Two ends of a braided elastic cord, 3 mm thick when slack, have to be joined end to end into a loop that hangs a microphone cradle in its frame. The loop stays stretched at about 2 N for years, indoors, and the joint lies straight along the flat side of a plastic post 12.4 mm wide, in a space 7.2 mm high between the frame's rail and the post's cap. Each product has two such loops, which makes 200,000 joints a year, closed on the bench before the loop is stretched into place.

A knot would be bulky and could creep under steady tension. A sleeve stamped from 0.3 mm brass strip is cheap at 200,000 a year. C260 brass is soft enough to close in a hand press, and the sleeve is nickel plated while still an open U.

It is 11 mm long, shorter than the post's width, so it lies straight and gives each cord end about 5.5 mm. Closed, it measures 3.1 by 2.6 mm outside and 2.5 by 2.0 mm inside. That squeezes the slack cord to about two thirds of its section.

The two edges meet at a seam and turn 0.5 mm into the cord. Six notches divide each edge into seven teeth, which bite the braid, so the grip doesn't rest on friction alone. The sleeve's four corners have an inner radius of 0.5 mm, more than the strip's thickness.

CAD program (CadQuery, mm):

```python
"""Crimp."""

import cadquery as cq

CORD_D = 2.6
CRIMP_L, CRIMP_W, CRIMP_T, CRIMP_BEND, CRIMP_SEAM = 11, 3.1, 0.3, 0.5, 0.1
NOTCHES, NOTCH_PITCH, NOTCH_W = 6, 1.6, 0.7
BITE = 0.5  # the teeth between the notches turn into the cord

bore = (
    cq.Workplane("XY", origin=(0, 0, CORD_D / 2))
    .box(CRIMP_W - 2 * CRIMP_T, CRIMP_L, CORD_D - 2 * CRIMP_T)
    .edges("|Y")
    .fillet(CRIMP_BEND)
)
crimp = (
    cq.Workplane("XY", origin=(0, 0, CORD_D / 2))
    .box(CRIMP_W, CRIMP_L, CORD_D)
    .edges("|Y")
    .fillet(CRIMP_BEND + CRIMP_T)
    .cut(bore)
)

# Toothed seam
top = cq.Workplane("XY", origin=(0, 0, CORD_D))
seam = top.rect(CRIMP_SEAM + 2 * CRIMP_T, CRIMP_L).extrude(-CRIMP_T - BITE)
slit = top.rect(CRIMP_SEAM, CRIMP_L).extrude(-CRIMP_T - BITE)
notches = (
    top.rarray(1, NOTCH_PITCH, 1, NOTCHES)
    .rect(CRIMP_SEAM + 2 * CRIMP_T, NOTCH_W)
    .extrude(-CRIMP_T - BITE)
)

result = crimp.union(seam).cut(slit).cut(notches)
```
